Turning this screw loads the spring that sets a reducing valve's outlet pressure. The top of the cage's neck is the datum.
- Neck: tapped 3/8-16 UNC over 9 mm below the datum.
- Lower end: bears in a round steel washer on the spring. The washer has a dimple 2.4 mm deep with sides at about 30°; its floor lies 17.3 mm below the datum at the factory setting.
- Travel from there: 3.6 mm inward and 5.9 mm outward.
- The spring goes solid if the screw goes in 10 mm. It must not get that far while the lock nut is on full thread.
- On the neck sit a 5.2 mm seal and a 5.6 mm lock nut.
- Force: up to 0.9 kN. Turning must not wind up the spring.
- Set with a flat screwdriver; dry, but outdoors.
- Top no higher than 40 mm above the datum at any setting.
- 60,000 a year.

A threaded pin at this volume is bar work: C360 brass, turned and threaded, with the slot sawn afterwards. Lead in the alloy is harmless here because the screw stays dry.

The tip is a cone ending in a 3 mm flat. Its flank rises at 35°, steeper than the dimple's sides, so only the flat touches. Friction then acts on a very small radius and hardly turns the spring. At 0.9 kN the flat carries about 125 MPa.

The length adds up from the neighbours: 17.3 mm down to the dimple, 10.8 mm for seal and nut, 9.8 mm of thread above the nut, and the end. Full thread stops there on purpose, so the nut reaches its end 0.2 mm before the spring is solid. This is a warning, not a hard stop.

Above it a plain end, 7.3 mm across and 3 mm long, carries a slot 1.2 mm wide and 2 mm deep. The whole screw is 41.6 mm long.

The model, in CadQuery:

```python
"""Adjusting screw, upright, with z = 0 at its tip: 17.3 mm below the top of the neck at the factory setting.

Names ending in _Z are heights from the valve's pipe axis, which lies 77 mm below the top of the neck.
"""

import cadquery as cq

SQUEEZE = 0.2
SCREW_D, SCREW_TOP_Z, SCREW_END_D, SCREW_END_L = 9.525, 101.3, 7.3, 3  # 3/8-16 UNC
SCREW_TIP_D, SCREW_TIP_L, SLOT_W, SLOT_L = 3, 2.3, 1.2, 2
SPRING_L = 31.4
WASHER_T = 2.28
DIMPLE = 2.4
HUB_TOP_Z = 23
DIAPHRAGM_T = 1.1
SUPPORT_T = 1.9
PLATE_T = 2.66
SUPPORT_TOP_Z = HUB_TOP_Z + SUPPORT_T
PLATE_Z = SUPPORT_TOP_Z + DIAPHRAGM_T - SQUEEZE
SPRING_Z = PLATE_Z + PLATE_T
SCREW_TIP_Z = SPRING_Z + SPRING_L + WASHER_T - DIMPLE
SCREW_L = SCREW_TOP_Z - SCREW_TIP_Z

SCREW_TIP = [(SCREW_TIP_D / 2, 0), (SCREW_D / 2, SCREW_TIP_L)]
SCREW_END = [(SCREW_END_D / 2 - 0.5, SCREW_L), (SCREW_END_D / 2, SCREW_L - 0.5), (SCREW_END_D / 2, SCREW_L - SCREW_END_L),
             (SCREW_D / 2, SCREW_L - SCREW_END_L - 0.7)]

screw = (
    cq.Workplane("XZ")
    .polyline([(0, 0), *SCREW_TIP, *SCREW_END[::-1], (0, SCREW_L)])
    .close()
    .revolve(360, (0, 0), (0, 1))
)
slot = cq.Workplane("XY", origin=(0, 0, SCREW_L - SLOT_L)).box(
    SCREW_D, SLOT_W, SLOT_L, centered=(True, True, False)
)

result = screw.cut(slot)
```
